Below a spraying drone's arm hangs a sealed motor, 48 mm in diameter, that spins the spray discs; it loses up to 30 W and has no fan. This part surrounds most of it, joins the stem above to the cap below, and must carry the heat to the rotor's downwash in air of up to 40 °C. Where they meet this part, the stem is 62 mm across, or 68 mm over its four screw bosses, and the cap 68.4 mm; they lie 64 mm apart. Each takes four M3 screws on a 42 mm square about the motor's axis. Pesticide, fertiliser and wash water reach the outside. The yearly need is 6,000.

Heat has to cross from the motor to the outer skin, so this is an aluminium part, and its section is the same over the whole 64 mm. I extrude it in 6063-T6, saw it, bore the sleeve, tap the ends, anodise it against the chemicals, dyed dark grey, and laser-mark it.

An inner sleeve of 48.3 mm bore leaves 0.15 mm round the motor for heat paste. As extruded, a bore of this size can be out by 0.3 mm or more, which is all the room there is; so the die makes it 47.3 mm, and it is bored to size after sawing. Four webs, 2.5 mm thick, and four screw bosses lead the heat to an outer wall of 3.5 mm. The bosses run the full length, so the same four places take M3 threads 10 mm deep at both ends.

The outside is 69 mm across, almost flush with the cap, and has twelve shallow flutes. Its plain surface is π × 69 × 64 = 13,900 mm². If the downwash gives 50 W/m²K, 30 W raises it by 30 / (0.0139 × 50) = 43 K, to about 83 °C on the hottest day. That is an estimate, to be tested. Metal at 83 °C burns a hand at a touch, also just after landing, and nothing about a bare barrel tells that it is hot. So it carries the hot-surface symbol, ISO 7010 W017, four times, between the flutes over the screw bosses; a single one would be out of sight from behind. The symbol is 12 mm high and 13.9 mm wide, and there are 15.3 mm between two flutes. The laser bleaches the dye after anodising and leaves the layer whole against the chemicals. The barrel is fitted with the symbols upright, in any of its four positions.

CAD program (CadQuery, mm):

```python
"""Atomizer barrel. Fluted jacket; its inner sleeve takes the motor's heat through paste, and four webs and four screw bosses lead it out to the downwash."""

from math import hypot
import cadquery as cq

PITCH = {3: 0.5, 4: 0.7, 5: 0.8, 6: 1, 8: 1.25, 10: 1.5, 14: 2}  # ISO metric coarse
TAP_DRILL = {3: 2.5, 4: 3.3, 5: 4.2, 6: 5, 8: 6.8, 10: 8.5, 14: 12}
BARREL_TOP = -181
BARREL_LOW = -245
BARREL_R = 34.5
BARREL_PORTS = [(x, y) for x in (-21, 21) for y in (-21, 21)]
SPINNER_R = 24


def tapped(size, thread):
    """Cutter for a tapped hole going up from the origin; a twist drill leaves its 118 degree point."""
    r = TAP_DRILL[size] / 2
    depth = thread + 2 * PITCH[size]
    profile = [(0, 0), (size / 2, 0), (size / 2, thread), (r, thread), (r, depth), (0, depth + 0.6 * r)]
    return cq.Workplane("XZ").polyline(profile).close().revolve(360, (0, 0), (0, 1))


bore = BARREL_R - 3.5
height = BARREL_TOP - BARREL_LOW
base = cq.Workplane("XY", origin=(0, 0, BARREL_LOW))

jacket = base.circle(BARREL_R).circle(bore).extrude(height)
sleeve = base.circle(SPINNER_R + 2.2).circle(SPINNER_R + 0.15).extrude(height)
bosses = base.polarArray(hypot(21, 21), 45, 360, 4).circle(4.2).extrude(height)
webs = base.polarArray(bore - 2, 0, 360, 4).rect(8, 2.5).extrude(height)
# hot-surface symbols are laser-marked between these flutes, over the four bosses
flutes = base.polarArray(BARREL_R + 0.8, 0, 360, 12).circle(1.6).extrude(height)

barrel = (
    jacket.union(webs)
    .union(sleeve)
    .union(bosses)
    .edges("|Z")
    .filter(lambda e: abs(hypot(e.Center().x, e.Center().y) - bore) < 0.01)
    .fillet(1)
    .cut(flutes)
)

hole_up = tapped(3, 10)
hole_down = hole_up.rotate((0, 0, 0), (1, 0, 0), 180)
for x, y in BARREL_PORTS:
    barrel = barrel.cut(hole_down.translate((x, y, BARREL_TOP)))
    barrel = barrel.cut(hole_up.translate((x, y, BARREL_LOW)))

result = barrel
```
